In a motor fed from a 540 V link, each stator slot needs a barrier between the copper and the iron. The stack is 45.5 mm long, and its slots lie 15 degrees apart between teeth 6 mm wide. A slot has a flat floor 61.5 mm from the axis, two straight flanks, and tooth tips whose backs are 1.55 mm long, beside a 3 mm mouth. Measured along the slot's middle, the backs leave the flanks 44.8 mm from the axis and reach the mouth 44.1 mm from it. At each end of the stack there is 3.2 mm of depth for the barrier, and 3 mm of creepage is wanted there. It must go in endways before winding, take up little copper space and bear 155 °C. Twenty-four per motor make 36,000 a year.

A thin folded sheet loses the least copper space and covers floor, flanks and tips in one piece. The material is a polyester laminate of film and fleece, rated for 155 °C and 0.25 mm thick. It is cut on a steel-rule die and folded hot, so the folds stay.

The length is 51.5 mm: 3 mm stands out at each end for the creepage and stays inside the 3.2 mm available.

Four folds follow the slot. Two lie at the floor's corners. The other two turn lips of 1.5 mm over the backs of the tooth tips, which covers nearly all of their 1.55 mm and leaves the mouth open for winding. The lips also hook the liner behind the tips, so it cannot fall into the bore.

The model, in build123d:

```python
"""Slot liner."""

import math
from build123d import *

STACK = 45.5
TEETH = 24
TOOTH_W = 6
SLOT_MOUTH = 3
TIP_EDGE_R, TIP_ROOT_R = 43.9, 44.8
SLOT_FLOOR_R = 61.5
LINER_T, LINER_R, LINER_OVER, LINER_LIP = 0.25, 0.5, 3, 1.5


def tan(degrees):
    return math.tan(math.radians(degrees))


def polar(radius, degrees):
    return (radius * math.cos(math.radians(degrees)), radius * math.sin(math.radians(degrees)))


def turned(point, degrees):
    """A corner (x, y) or (x, y, radius), turned about the origin."""
    c, s = polar(1, degrees)
    return (point[0] * c - point[1] * s, point[0] * s + point[1] * c, *point[2:])


def both_sides(half):
    """Corners above the x axis, followed by their mirror images."""
    return [*half, *[(x, -y, *r) for x, y, *r in reversed(half)]]


def outline(corners, plane=Plane.XY):
    """A closed sketch through corners (x, y), or (x, y, radius) where they are rounded."""
    with BuildSketch(plane) as sketch:
        Polygon(*[c[:2] for c in corners], align=None)
        for x, y, radius in (c for c in corners if len(c) > 2):
            fillet(sketch.vertices().sort_by_distance((x, y, 0))[0], radius)
    return sketch.sketch


HALF_TOOTH_PITCH = 180 / TEETH
MOUTH_EDGE = (TIP_EDGE_R + 0.2, SLOT_MOUTH / 2)


def on_tooth(along, across):
    """A point beside the tooth above the x axis, as the slot that lies along x sees it."""
    return turned((along, -across), HALF_TOOTH_PITCH)


def slot_corner(across, floor):
    """Where a line beside the tooth meets the slot's floor."""
    c, s = polar(1, HALF_TOOTH_PITCH)
    return on_tooth((floor - across * s) / c, across)


LINER_L = STACK + 2 * LINER_OVER
TIP_ROOT = on_tooth(TIP_ROOT_R, TOOTH_W / 2)
LIP_TURN = math.degrees(math.atan2(TIP_ROOT[1] - MOUTH_EDGE[1], TIP_ROOT[0] - MOUTH_EDGE[0])) - HALF_TOOTH_PITCH


def liner_side(inset):
    """Corners so far inside the slot's upper wall: the lip's end at the mouth, the tooth tip's root, the floor."""
    setback = inset * tan(LIP_TURN / 2)
    root, lip = on_tooth(TIP_ROOT_R + setback, TOOTH_W / 2 + inset), polar(LINER_LIP - setback, HALF_TOOTH_PITCH + LIP_TURN)
    return [(root[0] - lip[0], root[1] - lip[1]), root, slot_corner(TOOTH_W / 2 + inset, SLOT_FLOOR_R - inset)]


def liner_face(inset):
    """Corners of the liner's outer (inset 0) or inner face, with its four folds."""
    end, *folds = liner_side(inset)
    return both_sides([end, *[(*fold, LINER_R + LINER_T - inset) for fold in folds]])


with BuildPart() as liner:
    extrude(outline([*liner_face(0), *liner_face(LINER_T)[::-1]]), LINER_L, dir=(0, 0, 1))

result = liner.part
```
